At the foot of a lifting mast, a lead screw turns in a pair of angular-contact bearings, each 10 x 30 x 9. They stand on a 10 mm base plate, round a 25 mm hole. I need the part that holds them down and centred.

Four M4x20 screws come up through the plate and 1.6 mm washers, at a radius of 19.5 from the screw's axis, the first at 45°. Their holes are wide, so that the housing can shift 0.8 and find the nut's axis before it is tightened.

The mast presses down with 800 N in normal work. If it is driven into its bottom buffers, the screw pulls up with as much as 2,000 N. Above the bearings the screw is 16 across. A cable tube passes 25.5 from the axis, and screw heads come down to 25 above the plate before the buffers give. Dry inside. 100 a year.

The downward load goes straight into the plate; only the 2,000 N upward loads this part. A 4 mm lip above the bearings takes it, over a shear area of π x 30 x 4 = 377 mm², so about 5 MPa, and each M4 screw gets 500 N.

I turn it from 6061 bar. The bearing seat and the foot are cut in one chucking, so the bearings stand square to the plate. The seat is 18 deep, the height of the pair, and the lip's bore of 25 clears the 16 mm screw.

The outside is 48. That puts each M4 thread in the middle of a 9 mm wall, with 2.5 mm on both sides, and leaves 0.7 to the cable tube when the housing has shifted fully. At 22 high it stays 3 below the screw heads; if the buffers give more, the heads land on it. The threads are 12 deep; the screws use 8.4.

CAD program (CadQuery, mm):

```python
"""Thrust housing."""

import cadquery as cq

PRESS = 0.01
LEAD_IN = 0.5
PITCH = {3: 0.5, 4: 0.7, 5: 0.8, 6: 1.0, 8: 1.25}
SCREW_BEARING, THRUST_D, THRUST_H, THRUST_BOLT_R = (10, 30, 9), 48, 22, 19.5  # a pair of 7200


def tap(spots, size, depth):
    """Blind threads, drilled three pitches deeper."""
    return spots.cboreHole(size - PITCH[size], size, depth, depth + 3 * PITCH[size])


r, seat, depth, c = THRUST_D / 2, (SCREW_BEARING[1] - PRESS) / 2, 2 * SCREW_BEARING[2], LEAD_IN
part = (
    cq.Workplane("XZ")
    .polyline([
        (seat + c, 0), (r - c, 0), (r, c), (r, THRUST_H - c), (r - c, THRUST_H),
        (seat - 2.5, THRUST_H), (seat - 2.5, depth), (seat, depth), (seat, c),
    ])
    .close()
    .revolve(360, (0, 0), (0, 1))
)
part = tap(
    part.faces("<Z").workplane(origin=(0, 0, 0)).polarArray(THRUST_BOLT_R, 45, 360, 4),
    4, 12,
)

result = part
```
